On a racing drone, two battery leads leave the circuit board and are tied down on a metal tongue, so that a pull on the plug doesn't reach their solder joints. This part lies between tongue and leads.

- The tongue is flat and 8.8 mm wide where the tie goes round it. It ends 5.7 mm from the middle of the tie, toward the plug.
- The leads are 3.4 mm thick, side by side at 5.4 mm pitch. At the solder joints their undersides are 3.6 mm above the tongue.
- One cable tie, 2.5 mm wide and good for 80 N, goes round tongue, part and leads.
- The leads must not slip lengthwise or chafe through on the metal's edge.
- Vibration and outdoor use.
- 1,200 a year are needed.

The tie can hold the leads only if what lies under them is soft enough to let them sink in and rough enough to grip. EPDM rubber does both and stands outdoor use. The shape is a plain rounded rectangle, die-cut from sheet and stuck to the tongue.

It is 3 mm thick. That carries the leads 0.6 mm below their height at the solder joints, so they run almost straight and the tie doesn't pry at the joints. On the bare tongue they would have to bend down 3.6 mm.

The width is 8.8 mm, the same as the tongue and as both leads together, so the tie pulls squarely round all of them. The length of 10 mm is four times the tie's width and keeps the leads off the metal on both sides of it. The part is stuck on with 1 mm hanging over the tongue's end, which covers the edge there. Centred under the tie, it would stop 0.7 mm short of that edge. Corners have a 1 mm radius.

The part in FreeCAD (millimetres):

```python
"""Lead cushion."""

import FreeCAD as App
import Part
from FreeCAD import Vector

PAD_T = 3
BATTERY_PAD_X = (7.8, 2.4)
BATTERY_LEAD_D = 3.4
TONGUE_W = BATTERY_PAD_X[0] - BATTERY_PAD_X[1] + BATTERY_LEAD_D
CUSHION_L = 10
CUSHION_R = 1

cushion = Part.makeBox(TONGUE_W, CUSHION_L, PAD_T, Vector(-TONGUE_W / 2, -CUSHION_L / 2, 0))
corners = [e for e in cushion.Edges if e.BoundBox.ZLength > PAD_T / 2]
cushion = cushion.makeFillet(CUSHION_R, corners)

result = cushion
Part.show(result)
```
